On the spindle of a CNC lathe, a part is needed between the rear roller bearing and a toothed pulley that drives an encoder; one locknut clamps the whole row at up to 2,000 rpm, and through this part pushes the bearing up its taper. Measured rearward from the face of the bearing's inner ring, which reaches from 90 to 106 mm in diameter, the pulley's face lies at 25 mm, the spindle measures 90.01 mm up to 23 mm and 85 mm beyond, and a fixed cap with a 105.6 mm bore ends at 19 mm and must keep its grease. The pulley is 113.5 mm across, and its belt, whose back runs at 117 mm, starts 4 mm behind the pulley's front face and must not wander off toward the bearing; we build 300 lathes a year, with one each.

The part has three jobs: it passes on the locknut's force, closes the cap and guides the belt. One flanged sleeve does all three.

- It is 25 mm long, so it stands 2 mm past the spindle's step. The pulley therefore presses on the sleeve and not on the step, and the force reaches the bearing.
- The 105 mm body leaves 0.3 mm all round in the cap's bore. That holds the grease back without rubbing, and the body still lands on the ring's 106 mm face.
- The flange is 122 mm across, 2.5 mm higher than the belt's back. At 3 mm thick it stays 3 mm clear of the cap.
- The bore of 90.05 mm slides over the spindle with 0.04 mm of play.

It is turned from C45 tube, which saves boring out a solid bar. Both end faces are ground, because faces out of parallel would bend the spindle as the nut is tightened.

The part in CadQuery (millimetres):

```python
"""Rear sleeve. Its flange keeps the encoder belt from running off toward the bearing.

X = 0 is the flange's face, against the toothed pulley; X runs forward, and the bearing's inner ring is met at X = 25.
"""

import cadquery as cq

result = (
    cq.Workplane("YZ")
    .circle(122 / 2)
    .extrude(3)
    .faces(">X")
    .edges()
    .chamfer(0.5)
    .faces(">X")
    .workplane()
    .circle(105 / 2)
    .extrude(25 - 3)
    .faces(">X")
    .workplane()
    .hole(90.05)
    .faces("<X or >X")
    .edges()
    .chamfer(0.5)
)
```
